Three equal planet gears share the load in the fast stage of a robot joint. Your part is that planet.

It meshes with a 24-tooth sun inside and a 96-tooth ring outside, both module 0.5 with 20° teeth. Its centre runs 15 mm from the joint's axis. It turns on a needle cage, 6 × 9 × 8, over a 6 mm pin. The plates that hold the pin are 9.2 mm apart. A thrust washer, 0.5 mm thick, lies at each end and needs some end play. The pocket round the planet is 20.2 mm in diameter.

At peak the carrier passes on 28 Nm, which puts 622 N on each pin. The planet does 1,440 rpm on its pin, greased for life, and its load reverses often. Backlash counts toward the joint's accuracy. We make 15,000 a year.

At 15 mm from the axis, a 24-tooth sun of module 0.5 leaves 36 teeth for the planet, 19 mm over the tips. The plates allow 9.2 mm; two washers and 0.2 mm of end play leave a face of 8 mm.

Without losses, each mesh takes half the pin load, 311 N. With a form factor of 0.38 the root stress is 311/(8 × 0.5 × 0.38) = 205 MPa, and it reverses, since sun and ring press on opposite flanks. That calls for a hardened surface over a tough core. The planet is 16MnCr5, turned, hobbed and cased only 0.12 mm deep, because a tooth is just 0.77 mm thick at its pitch circle.

The 9 mm bore is ground as the needles' outer raceway, so no separate ring is needed, and 3.9 mm of steel remains under the teeth. The case is thinner than needle raceways usually get, so the bore's life is to be tested. The teeth are cut 0.02 mm thin for backlash.

CAD program (FreeCAD, mm):

```python
"""First planet."""

import math
import FreeCAD as App
import Part
from FreeCAD import Vector

PRESSURE_ANGLE = 20
BACKLASH = 0.02
MODULE_1 = 0.5
PLANET_1 = 36
FACE_1 = 8
CAGE_1_D = 9

ORIGIN = Vector(0, 0, 0)
Z_AXIS = Vector(0, 0, 1)


def polar(radius, angle):
    return Vector(radius * math.cos(math.radians(angle)), radius * math.sin(math.radians(angle)), 0)


def broken(corners):
    """The (diameter, z) points of a turned section; a third number on a corner is its chamfer."""
    points = []
    for before, corner, after in zip(corners[-1:] + corners[:-1], corners, corners[1:] + corners[:1]):
        d, z, *size = corner
        for other in (before, after) if size else ():
            share = size[0] / math.hypot((other[0] - d) / 2, other[1] - z)
            points.append((d + (other[0] - d) * share, z + (other[1] - z) * share))
        if not size:
            points.append((d, z))
    return points


def section(corners):
    """The half section of a turned piece, to be revolved about z."""
    points = [Vector(d / 2, 0, z) for d, z in broken(corners)]
    return Part.Face(Part.makePolygon(points + points[:1]))


def bush(bore, outside, length, edge=0.2):
    return [(bore, 0, edge), (outside, 0, edge), (outside, length, edge), (bore, length, edge)]


def flank(module, teeth, thickness, inner, outer, steps=4):
    """(radius, half angle) along one involute flank of a tooth that is so thick on its pitch circle."""
    pitch_r = module * teeth / 2
    base_r = pitch_r * math.cos(math.radians(PRESSURE_ANGLE))

    def involute(r):
        angle = math.acos(base_r / r)
        return math.tan(angle) - angle

    radii = [inner + (outer - inner) * (k / steps) ** 1.5 for k in range(steps + 1)]
    return [(r, math.degrees(thickness / 2 / pitch_r + involute(pitch_r) - involute(r))) for r in radii]


def toothed(module, teeth, thickness, inner, outer, root):
    """A wheel's outline, with a tooth on the x axis: involute flanks between two radii, a round root below them and a round crown above."""
    side = flank(module, teeth, thickness, inner, outer)
    foot, tip = side[0], side[-1]
    flanks = []
    for way in (-1, 1):
        curve = Part.BSplineCurve()
        curve.interpolate([polar(r, way * a) for r, a in side])
        flanks.append(curve.toShape())
    crown_arc = Part.Arc(polar(outer, -tip[1]), polar(outer, 0), polar(outer, tip[1])).toShape()
    root_arc = Part.Arc(polar(*foot), polar(root, 180 / teeth), polar(inner, 360 / teeth - foot[1])).toShape()
    tooth = [flanks[0], crown_arc, flanks[1], root_arc]
    return Part.Face(Part.Wire([edge.rotated(ORIGIN, Z_AXIS, k * 360 / teeth) for k in range(teeth) for edge in tooth]))


def tooth_gaps(module, teeth):
    """What the hob takes from a sun or planet."""
    form_r = module * math.hypot(teeth / 2 - 1, 1 / math.tan(math.radians(PRESSURE_ANGLE)))
    disc = Part.Face(Part.Wire(Part.makeCircle(module * (teeth / 2 + 2))))
    return disc.cut(toothed(module, teeth, math.pi * module / 2 - BACKLASH, form_r, module * (teeth / 2 + 1.1), module * (teeth / 2 - 1.25)))


def tip_d(module, teeth):
    return module * (teeth + 2)


FIRST_PLANET = bush(CAGE_1_D, tip_d(MODULE_1, PLANET_1), FACE_1)

# turned by half a tooth, so that the seam of the blank falls in a gap
blank = section(FIRST_PLANET).revolve(ORIGIN, Z_AXIS, 360).rotated(ORIGIN, Z_AXIS, 180 / PLANET_1)
planet = blank.cut(tooth_gaps(MODULE_1, PLANET_1).extrude(Vector(0, 0, FACE_1)))

result = planet
Part.show(result)
```
